The drive of a nutating mixer needs a support that holds its bearing block and motor above the chassis. Datum: the crank axis, y to the rear, z = 0 on the chassis.

Both hang from a level face at z = 44. The block has four M4 threads on a 42 mm circle, at 45° to the axes; a 13 mm shaft collar turns in its middle. The motor is 42.3 mm square and 40 mm long, with a 22 mm spigot and M3 threads at 31 mm pitch. Its axis is at y = 60.4 and must move 4.5 mm toward the crank to take the belt, and 1.5 mm away to tension it. A guide post stands on top, held from below by M4 screws at (31, ±5.5).

The chassis has M4 threads at (±62, -18) and (±62, 76). An 80 mm wide circuit board lies between, under the block. Pulleys turn above z = 51. Stay within x ±78. A hand on the tray brings 17 N m of overturning moment. Dry, indoors. 2,000 a year.

A bridge shape suits this: a level top, two legs and two feet, from one strip of sheet. I use 2.5 mm DC01, laser-cut, bent four times and zinc-plated. Every hole that sets the belt's centre distance is cut in the same flat top, so bending cannot disturb it.

The legs stand 92 mm apart inside, 6 mm clear of the board on each side. The strip is 118 mm wide along the belt, so block and motor share one top and the belt's pull stays within it. The feet reach x = ±70, which puts the screws well outside the legs to resist the overturning moment. The top ends at z = 46.5, 4.5 mm below the pulleys.

The motor's spigot and four screws run in slots with 6 mm of travel, so the belt is tensioned without an idler. A 22 mm hole clears the shaft's collar. All bends have an inner radius of 2.5 mm, equal to the sheet.

The part in CadQuery (millimetres):

```python
"""Bracket. Here the chassis's top, z = 0 in the brief, is at z = 31; x and y are the brief's."""

import cadquery as cq

SHEET = 2.5  # steel sheet, and its inner bend radius
M3_CLEAR = 3.4
M4_CLEAR = 4.5
DECK = 110
CHASSIS_Z, CHASSIS_T = 26, 5
CHASSIS_TOP = CHASSIS_Z + CHASSIS_T
BRACKET_Z, BRACKET_HALF_W, BRACKET_FOOT, BRACKET_Y = 75, 46, 70, (-30, 88)
BRACKET_SCREWS = [(x, y) for x in (-62, 62) for y in (-18, 76)]
MOTOR_Y = 60.4  # centre distance for a belt of 200
MOTOR_PITCH = 31
MOTOR_PILOT = 22
SLIDE_IN, SLIDE_OUT = 4.5, 1.5  # of the motor: the belt slips over the small pulley's flange, and is tensioned
FLANGE_PCD = 42
GUIDE_X = 31
GUIDE_SCREWS = [(0, -5.5), (0, 5.5)]
DISC_HOLE = 22

leg, low, high = BRACKET_HALF_W + SHEET / 2, CHASSIS_TOP + SHEET / 2, BRACKET_Z + SHEET / 2


def is_bend(edge, outside):
    """Whether the edge is a sharp corner on the outside (or the inside) of a bend."""
    x, z = abs(edge.Center().x), edge.Center().z
    return x < BRACKET_FOOT - SHEET and ((x < leg) == (z < (low + high) / 2)) == outside


right = [
    (BRACKET_HALF_W, BRACKET_Z),
    (BRACKET_HALF_W, CHASSIS_TOP),
    (BRACKET_FOOT, CHASSIS_TOP),
    (BRACKET_FOOT, CHASSIS_TOP + SHEET),
    (BRACKET_HALF_W + SHEET, CHASSIS_TOP + SHEET),
    (BRACKET_HALF_W + SHEET, BRACKET_Z + SHEET),
]
left = [(-x, z) for x, z in reversed(right)]

bracket = (
    cq.Workplane("XZ", origin=(0, BRACKET_Y[1], 0))
    .polyline(right + left)
    .close()
    .extrude(BRACKET_Y[1] - BRACKET_Y[0])
)
bracket = bracket.edges("|Y").filter(lambda e: is_bend(e, False)).fillet(SHEET)
bracket = bracket.edges("|Y").filter(lambda e: is_bend(e, True)).fillet(2 * SHEET)

holes = (
    cq.Workplane("XY")
    .circle(DISC_HOLE / 2)
    .polarArray(FLANGE_PCD / 2, 45, 360, 4)
    .circle(M4_CLEAR / 2)
    .pushPoints(BRACKET_SCREWS + [(GUIDE_X, y) for _, y in GUIDE_SCREWS])
    .circle(M4_CLEAR / 2)
    .extrude(DECK)
)
slots = (
    cq.Workplane("XY", origin=(0, MOTOR_Y + (SLIDE_OUT - SLIDE_IN) / 2, 0))
    .slot2D(SLIDE_IN + SLIDE_OUT + MOTOR_PILOT + 0.5, MOTOR_PILOT + 0.5, 90)
    .rarray(MOTOR_PITCH, MOTOR_PITCH, 2, 2)
    .slot2D(SLIDE_IN + SLIDE_OUT + M3_CLEAR, M3_CLEAR, 90)
    .extrude(DECK)
)

result = bracket.cut(holes).cut(slots)
```
